Every motor must carry its ratings, serial number and a scan code, where a technician can read them from one side without turning the motor.
- Surface: a painted steel cylinder, 86 mm across, with 105.6 mm of free length between two seams. The seams must stay uncovered.
- Print field: at least 30 mm along the axis and 45 mm round the body.
- The body may reach 90 °C. It gets paper dust, hands and the odd wipe with a damp cloth.
- It must not lift at the edges during the motor's life.
- 5,000 a year, printed later with each motor's own data.

A self-adhesive polyester film stands the heat and the wiping, and takes print. At 0.15 mm thick it bends easily round a radius of 43 mm.

The blank is 33.5 mm along the axis and 52 mm round the body, so the print field fits with a margin. Those 52 mm span 52 / 43 = 1.21 rad, or 69 degrees. The outermost text therefore slopes away by less than 35 degrees and can still be read and scanned from straight above.

Square corners are where a label starts to peel, so all four are rounded to 3 mm. The outline is cut flat on a steel-rule die, a cheap tool for such a number, and the film takes its curve when it is stuck on.

The part in build123d (millimetres):

```python
"""Label. The blank rating label, wrapped about z with its middle on +y."""

import math
from build123d import *

BODY_D = 86
LABEL_W = 33.5
LABEL_T = 0.15
LABEL_CORNER = 3
LABEL_L = 52  # round the body


def ring(outside, bore, thickness, edge=0):
    with BuildPart() as part:
        with BuildSketch():
            Circle(outside / 2)
            Circle(bore / 2, mode=Mode.SUBTRACT)
        extrude(amount=thickness)
        if edge:
            chamfer(part.edges().filter_by(GeomType.CIRCLE), edge)
    return part.part


middle = BODY_D / 2 + LABEL_T / 2
side, corner = (middle * math.sin((LABEL_L / 2 - inset) / middle) for inset in (0, LABEL_CORNER))
with BuildPart() as label:
    add(ring(BODY_D + 2 * LABEL_T, BODY_D, LABEL_W))
    with BuildSketch(Plane.XZ.shift_origin((0, 0, LABEL_W / 2))):  # its outline from above, where the round corners look narrower
        Rectangle(2 * side, LABEL_W - 2 * LABEL_CORNER)
        Rectangle(2 * corner, LABEL_W)
        with GridLocations(2 * corner, LABEL_W - 2 * LABEL_CORNER, 2, 2):
            Ellipse(side - corner, LABEL_CORNER)
    extrude(amount=-BODY_D, mode=Mode.INTERSECT)

result = label.part
```
